On a small rover, each wheel's fixed axle slides into a boss on the suspension upright. This part must stop the axle from turning and from coming out, and release it with a hex key from above.

- Axle: 16.5 mm steel, with a flat 7 mm above its axis. The flat is 10.2 mm long and 8.7 mm wide.
- Boss: cut level 6.5 mm above the same axis, about 36 mm wide there, with two M4 threads 13 mm either side of the axis, in line with the flat's middle and 11 mm deep.
- Along the axle there are 13 mm between the upright's plate and the turning hub. The flat's middle is 5.5 mm from the plate.
- Motor torque on the axle: 10 N m peak, in both directions, and up to 26 N m for an instant in an emergency stop.
- Outdoor use; 800 needed a year.

A plain bar across the flat does both jobs, so I saw it from 10 mm square 6061 and drill two 4.5 mm holes, 26 mm apart. It is 36 mm long, as wide as the boss.

The axle's flat stands 0.5 mm above the boss, so the screws press the bar on the axle and never on the boss. With 2.5 kN in each M4, the axle can turn only by lifting the bar on one edge of the flat: 5 kN × 4.3 mm = 22 N m, twice the motor's peak. Friction in the bore adds about 5 kN × 0.15 × 8.2 mm = 6 N m. Together that just covers the emergency stop's 26 N m, so it must be tested.

The bar bends between its screws. With the load spread over the flat, the middle sees 2.5 kN × (13 − 2.2) mm = 27 N m, or 163 MPa on a 10 × 10 section, which 6061-T6 carries. At 10 mm wide it drops into the 10.2 mm flat, whose ends then keep the axle in. It is anodised against weather.

CAD program (build123d, mm):

```python
"""Axle clamp."""

from functools import cache
from build123d import *

CLAMP = (36, 10, 10)
CLAMP_SCREW_X = 13
CLEARANCE = {3: 3.4, 4: 4.5, 5: 5.5, 6: 6.6}
UP, DOWN = (Align.CENTER, Align.CENTER, Align.MIN), (Align.CENTER, Align.CENTER, Align.MAX)
SIGNS = (-1, 1)


def on(point, normal=(0, 0, 1)):
    """A place on a face, its z pointing out of the material."""
    return Plane(point, z_dir=normal).location


def level(spots, z, way=1):
    return [on((x, y, z), (0, 0, way)) for x, y in spots]


def holes(places, d, depth):
    with Locations(*places):
        Cylinder(d / 2, depth, align=DOWN, mode=Mode.SUBTRACT)


CLAMP_SCREWS = level([(s * CLAMP_SCREW_X, 0) for s in SIGNS], CLAMP[2])


@cache
def make_axle_clamp():
    """Lies in the axle's flat, and two M4 press it down with 5 kN: that holds 22 N m, and keeps the axle in."""
    with BuildPart() as clamp:
        Box(*CLAMP, align=UP)
        holes(CLAMP_SCREWS, CLEARANCE[4], CLAMP[2])
    return clamp.part


result = make_axle_clamp()
```
